A post stands on each corner of a thin box lid and carries a quarter of a rover's mock solar panels, 50 N. On a 20° slope that pushes sideways with 17 N, 290 mm above the lid: 5 N m at the foot. People also knock these posts when they handle the rover. The 1.5 mm lid would buckle, so we need a part under it that leads the moment into the two edge angles.

Measure from the inner corner, u from the side wall and v from the end wall. Under the lid, each angle has a flat leg, 3 mm thick and reaching 20 mm from its wall. The post's M5 screw comes up at (12, 78). M3 screws come down through lid and angles at (12, 30) and (68, 12). Wall screws show 4 mm of tip inside both walls, and a row of nuts begins 81 mm from the side wall.

There are left-hand and right-hand corners. Eight a year in total.

Three screws have to be tied by something stiff in bending, so this is a plate, 8 mm thick and roughly triangular, 71 × 83 mm. The post's moment reaches the M3 screw 48 mm away as 5 / 0.048 = about 105 N.

At the post's hole the plate is 25 mm wide, 19 mm without the hole. Its section modulus there is about 207 mm³, so 5 N m from a push along the side wall give 24 MPa. The steady load would allow a softer alloy; I take 7075-T6 as a reserve for knocks.

Its edges stay 5 mm off both walls, 1 mm clear of the screw tips, and it ends at u = 76, short of the nuts. The inner corner is cut off by 17 mm. Both M3 holes are tapped right through, and the 12 mm screws find 7.5 mm of thread. Through holes in a flat plate also settle the two hands: turned over, the same laser-cut piece fits the opposite corner.

The part in build123d (millimetres):

```python
"""Post gusset. Under the lid's corner, from the side wall along x and the end wall along y: it takes a push on the post into both angles."""

from build123d import *

BOX_X = 385
BOX_FRONT = -430
BOX_REAR = 410
SHEET = 2
INNER_X = BOX_X - SHEET
INNER_REAR = BOX_REAR - SHEET
ANGLE_T = 3
INSET = 12
BOX_MID = (BOX_FRONT + BOX_REAR) / 2
POST_X = 371
POST_Y = 340
GUSSET_T, GUSSET_SCREWS = 8, [(INSET, 30), (68, INSET)]  # from the side wall and from the end wall
CLEAR = {3: 3.4, 4: 4.5, 5: 5.5, 6: 6.6}


def outline(corners):
    """A flat shape through corners (x, y). A third number rounds that corner; a negative one chamfers it."""
    with BuildSketch() as shape:
        Polygon(*[c[:2] for c in corners], align=None)
        for x, y, size in (c for c in corners if len(c) > 2):
            corner = shape.vertices().sort_by_distance((x, y, 0))[0]
            fillet(corner, size) if size > 0 else chamfer(corner, -size)
    face = shape.sketch.face()
    return face if face.normal_at().Z > 0 else -face


def holes(points, d):
    """Round holes in a sketch."""
    with Locations(*points):
        Circle(d / 2, mode=Mode.SUBTRACT)


post, gap = INNER_REAR - BOX_MID - POST_Y, ANGLE_T + 2
with BuildPart() as gusset:
    with BuildSketch():
        add(outline([(gap, gap, -17), (76, gap, 3), (76, 20, 3), (22, post + 10, 3), (gap, post + 10, 3)]))
        holes([(INNER_X - POST_X, post)], CLEAR[5])
        holes(GUSSET_SCREWS, 3)
    extrude(amount=GUSSET_T)

result = gusset.part
```
